Solvent vapour leaves a vacuum concentrator through this fitting, from the chamber's rear port to a vacuum hose of 13 mm bore outside the cabinet.

Measure from the port's sealing seat, outward along its axis. The seat takes a flat ring, 16.2 × 22 × 1.5 mm. It is the floor of a spot face 24 mm across, sunk up to 1.6 mm into the cast wall. Under it lies 6.5 mm of aluminium wall with an M16 × 1.5 thread, and tubes sweep past 5 mm beyond that wall. The cabinet's rear wall has its outer face at 52.5 mm, with a 28 mm hole on the same axis. The fitting is put in after the chamber, from outside and through that hole, and must be tightened from there.

Users push the hose on by hand, with about 65 N. Inside are vapours of dilute hydrochloric, acetic and trifluoroacetic acid and ammonia, at 2 mbar; the port reaches 100 °C. Plan for 1,000 a year.

Everything has to pass a 28 mm hole and still be turned from outside, so the body is one long hexagon, 22 mm across flats and 25.4 mm across corners. It runs from 2 mm beyond the sealing ring to 3.5 mm beyond the rear wall, where a spanner reaches it.

It is turned from 30 mm PEEK rod, and the flats are milled. Hydrochloric acid would pit stainless steel. Coated aluminium would bear the vapours but carry the port's heat: the end outside the cabinet would get nearly as hot, close to 100 °C, and burn at a touch. PEEK bears the vapours uncoated and conducts only 0.25 W/mK. From the ring to the rear wall, 51 mm of it with a section of 362 mm² pass 0.0018 W/K, while the 1,100 mm² or more outside give off about 0.011 W/K. With the port at 100 °C and the room at 25 °C, conduction so warms the end by 75 × 0.0018 / 0.0128, about 10 °C, and the hose can be pushed on by hand while the chamber is hot. PEEK is weaker than aluminium, but even 65 N square to the tip bends the relief behind the thread with only 23 MPa, and it bears over 50 MPa at 100 °C. The rod costs more than aluminium bar, but saves the anodising and the coating.

The M16 × 1.5 end reaches 2 mm into the chamber, which leaves the tubes at least 3 mm. A relief behind the thread leaves the body free to press on the ring. A hexagon wouldn't press squarely there: its corners would overhang the 24 mm spot face by 0.7 mm, and above the port the cast wall stands 0.1 mm higher than the ring, so a corner would land on the wall first. The first 2 mm are therefore a round collar of 21.8 mm diameter, just under the flats. It covers the ring to within 0.1 mm of its edge, and clears the side of the spot face by 1.1 mm. The tail is 12.7 mm thick, so a 13 mm hose slips on; three crests of 14.3 mm then stretch it by a tenth and hold it. The 8.5 mm bore leaves 2.1 mm of wall under the tail. At 85 mm length it is ten diameters deep, so it is drilled from both ends.

CAD program (CadQuery, mm):

```python
"""Hose barb. z = 0 is the thread's inner end and z points outward; the port's sealing seat lies at z = 8.5."""

import math

import cadquery as cq

BARB_AF = 22
BARB_BORE = 8.5
BARB_L, BARB_HEX = 85, (12, 64.5)
BARB_COLLAR = (10.9, 10)  # radius and inner end; it presses on the sealing ring, within the 24 mm spot face
BARB_CRESTS = [(r, BARB_L - 5.5 * k - dz) for k in range(3) for r, dz in ((6.35, 0), (7.15, 3.5), (7.15, 4), (6.35, 4))]  # 12.7 mm tail for 13 mm vacuum hose
BARB_THREAD = [(BARB_COLLAR[0], BARB_HEX[0]), BARB_COLLAR, (6.9, BARB_COLLAR[1]), (6.9, 7.7), (8, 7.7), (8, 1.1), (6.9, 0)]  # collar, relief and M16 x 1.5


def half_section(outline):
    """Closes a turned outline along its axis."""
    return cq.Workplane("XZ").polyline([(0, outline[0][1]), *outline, (0, outline[-1][1])]).close()


tail = half_section(BARB_CRESTS + [(BARB_CRESTS[0][0], BARB_HEX[1])]).revolve(360, (0, 0), (0, 1))
thread = half_section(BARB_THREAD).revolve(360, (0, 0), (0, 1))

barb = (
    cq.Workplane("XY", origin=(0, 0, BARB_HEX[0]))
    .polygon(6, BARB_AF / math.cos(math.pi / 6))
    .extrude(BARB_HEX[1] - BARB_HEX[0])
    .union(tail)
    .union(thread)
    .faces(">Z")
    .workplane(origin=(0, 0, BARB_L))
    .hole(BARB_BORE)
)

result = barb
```
